This bracket joins a drone's front right folding arm to its chassis; 100 a year. Datum: arm's axis at the hinge; x outward, z up.

- Chassis plates lie at z = ±15, each with four M4 screws at x = −50 and −28, y = ±10.
- The arm turns 125° toward +y about (0, 15). Its tongue is 17.8 mm high, its block 25 mm square. The bracket stops it at both ends.
- A flanged pin enters each side of the hinge: 8 mm shank, two M2.5 screws 6.5 mm off.
- The arm's hook grips a 5 mm dowel at (−3, −16.5).
- A stepped lock pin (4.9 and 3.3 mm) slides at (3.0, 3.9), entering from below.
- Three wires, about 7 mm together, come from the chassis and bend through the hinge's axis. A fourth, thin one drops in from above at x = −38 and runs to the chassis beside them.
- A leg bolts on under the lower plate by three M4 at (−81.3, 0) and (−63.3, ±9.5), pulling up to 1.1 kN.
- Rotor thrust: 60 N, 418 mm out.

The hinge must hold 60 N × 418 mm = 25 N m without play, so bores and stop faces have to come from one solid piece. I mill it from 6061 and anodise it.

It is a fork with an 18 mm gap, which leaves the tongue 0.2 mm, and 6 mm cheeks with reamed 8 mm seats for the pins. A 0.5 mm lead-in at the mouth helps the tongue in. The fork's floor stops the open arm; a lug on the +y side meets the arm's block at 125°.

The wires come through a 12 mm bore into a pocket 10.6 mm high. Above and below it, 3.7 mm of floor remains as stop faces, and 3.0 mm where the wider bore cuts into them.

Between the plate screws a slot and two side scallops take out weight, and the slot lets the thin wire in. They leave two webs 4.5 mm wide and 30 mm high, at about 20 MPa. A 7 mm shelf runs inward under the leg's screws, so that their pull does not fall on the thin plate alone. Inside corners have 5.2 mm radius, for a 10 mm cutter.

CAD program (CadQuery, mm):

```python
"""Front right root."""

import math
import cadquery as cq

HINGE_R = 132  # centre line to each hinge
FRONT_FOLD = 125
PITCH = {2: 0.4, 2.5: 0.45, 3: 0.5, 4: 0.7, 6.35: 0.706, 7: 0.75, 12: 1}
CLEAR = {2: 2.4, 2.5: 2.9, 3: 3.4, 4: 4.5}
CORE = {2: 1.6, 2.5: 2.05, 3: 2.5, 4: 3.3}
LEAD_IN = 0.5
MILL_R = 5.2  # inside corners that a 10 mm cutter leaves
TUBE = 20
TUBE_WALL = 1
PLUG = TUBE - 2 * TUBE_WALL - 0.2  # 0.1 mm of glue on each side
PIN_D, PIN_Y, PIN_FIT = 5, 15, 0.02  # ISO 8734 m6 pins, set with retaining compound; their holes are reamed so much under size
PIVOT_SEAT = 8
PIVOT_SCREWS = [(-6.5, 0), (6.5, 0)]
CATCH = (-3, -16.5)
ROOT_H, ROOT_W, ROOT_BACK = 30, 28, -56
FORK_GAP, FORK_FLOOR, CHEEK_R, CHEEK_EDGE = 18, -16, 9, -22.5
STOP_LUG = (16, 5)  # its reach and its far side, both from the pin
ROOT_BORE, ROOT_WINDOW_X, ROOT_WINDOW, ROOT_WAIST = 12, -39, (24, 10.6), (9.8, 6)  # waist: half width, radius
ROOT_SCREWS = [(x, y) for x in (-50, -28) for y in (-10, 10)]
SHELF_T, SHELF = 7, [(-86, 5.5), (-79, 5.5), (-70, ROOT_W / 2)]  # takes the leg's moment past the thin plate
LOOM_POCKET = (-22, 12.5, 10.6)
BLOCK = 25
LOCK_R, LOCK_ANGLE, LOCK_HOLE, LOCK_LIFT = 11.5, 285, (5.4, 2.5), 2.8  # its place about the hinge's axis; diameter and depth of the holes
LOCK_NOSE = (4.9, 4.8)
LOCK_BORES = (5, 3.5)
LEG_TOP_R = 62.7
SOCKET_SCREWS = [(-12, 0), (6, -9.5), (6, 9.5)]


def about_pin(x, y, angle):
    c, s = math.cos(math.radians(angle)), math.sin(math.radians(angle))
    return x * c - y * s, x * s + y * c + PIN_Y


LOCK_AT = about_pin(LOCK_R, 0, LOCK_ANGLE)
LOCK_Z = PLUG / 2 - LOCK_HOLE[1]  # the pin's nose stands on its hole's floor

face = BLOCK / 2 - PIN_Y
crotch = about_pin(math.sqrt(CHEEK_R ** 2 - face ** 2), face, FRONT_FOLD)
shelf = [(x, y, r) for (x, y), r in zip(SHELF, (4, MILL_R, 4))]

# each corner with its radius
corners = [
    (*crotch, MILL_R),
    (*about_pin(STOP_LUG[0], face, FRONT_FOLD), 1),
    (*about_pin(*STOP_LUG, FRONT_FOLD), 3),
    (FORK_FLOOR - 4, ROOT_W / 2, MILL_R),
    *reversed(shelf),
    *[(x, -y, r) for x, y, r in shelf],
    (FORK_FLOOR - 8, -ROOT_W / 2, MILL_R),
    (FORK_FLOOR, CHEEK_EDGE, 4),
    (CHEEK_R, CHEEK_EDGE, 4),
]
root = (
    cq.Workplane("XY", origin=(0, 0, -ROOT_H / 2))
    .moveTo(CHEEK_R, PIN_Y)
    .threePointArc((0, PIN_Y + CHEEK_R), crotch)
    .polyline([(x, y) for x, y, _ in corners[1:]], includeCurrent=True)
    .close()
    .extrude(ROOT_H)
)
for x, y, r in corners:
    root = root.edges(cq.selectors.NearestToPointSelector((x, y, 0))).fillet(r)

# window and waist
top = cq.Workplane("XY", origin=(0, 0, ROOT_H / 2))
root = (
    root.copyWorkplane(top)
    .pushPoints([(ROOT_WINDOW_X, 0)])
    .slot2D(*ROOT_WINDOW)
    .cutThruAll()
    .copyWorkplane(top)
    .pushPoints([(ROOT_WINDOW_X, s * sum(ROOT_WAIST)) for s in (1, -1)])
    .hole(2 * ROOT_WAIST[1])
)

# fork, with a lead-in along its mouth
root = root.cut(
    cq.Workplane("XY", origin=(FORK_FLOOR, 0, 0))
    .box(ROOT_H - FORK_FLOOR, 4 * ROOT_W, FORK_GAP, centered=(False, True, True))
)
root = root.cut(
    cq.Workplane("XZ", origin=(0, PIN_Y, 0))
    .polyline([
        (CHEEK_R - LEAD_IN - FORK_GAP / 2, 0),
        (CHEEK_R, -FORK_GAP / 2 - LEAD_IN),
        (CHEEK_R, FORK_GAP / 2 + LEAD_IN),
    ])
    .close()
    .extrude(PIN_Y - CHEEK_EDGE)
)

# shelf
root = root.cut(
    cq.Workplane("XY", origin=(SHELF[0][0], 0, SHELF_T - ROOT_H / 2))
    .box(ROOT_BACK - SHELF[0][0], 2 * ROOT_W, ROOT_H, centered=(False, True, False))
)

# loom pocket in the fork's floor
pocket_x, reach, height = LOOM_POCKET
root = root.cut(
    cq.Workplane("XY", origin=(pocket_x, -height / 2, -height / 2))
    .box(FORK_FLOOR - pocket_x, reach + height / 2, height, centered=False)
    .edges("|X")
    .fillet(MILL_R)
)
root = root.cut(
    cq.Workplane("YZ", origin=(ROOT_BACK, 0, 0))
    .circle(ROOT_BORE / 2)
    .extrude(FORK_FLOOR - ROOT_BACK)
)

# catch, pivot and socket holes
root = (
    root.copyWorkplane(top)
    .pushPoints([CATCH])
    .hole(PIN_D - PIN_FIT)
    .copyWorkplane(top)
    .pushPoints([(0, PIN_Y)])
    .hole(PIVOT_SEAT)
    .copyWorkplane(top)
    .pushPoints([(x, PIN_Y + y) for x, y in PIVOT_SCREWS])
    .hole(2.5)
    .copyWorkplane(top)
    .pushPoints([(LEG_TOP_R - HINGE_R + x, y) for x, y in SOCKET_SCREWS])
    .hole(CLEAR[4])
)

# threads are plain at the major diameter, and a blind one has its core hole beyond
for s in (1, -1):
    for d, depth in ((4, 8), (CORE[4], 8 + 3 * PITCH[4])):
        root = root.cut(
            cq.Workplane("XY", origin=(0, 0, s * ROOT_H / 2))
            .pushPoints(ROOT_SCREWS)
            .circle(d / 2)
            .extrude(-s * depth)
        )

# The pin goes in through the lower cheek, and a shoulder in the upper one ends its lift.
wide, narrow = LOCK_BORES
shoulder = LOCK_Z + LOCK_NOSE[1] + LOCK_LIFT
root = root.copyWorkplane(top).pushPoints([LOCK_AT]).hole(narrow)
root = root.cut(
    cq.Workplane("XY", origin=(*LOCK_AT, -ROOT_H / 2))
    .circle(wide / 2)
    .extrude(ROOT_H / 2 + shoulder)
)

result = root
```
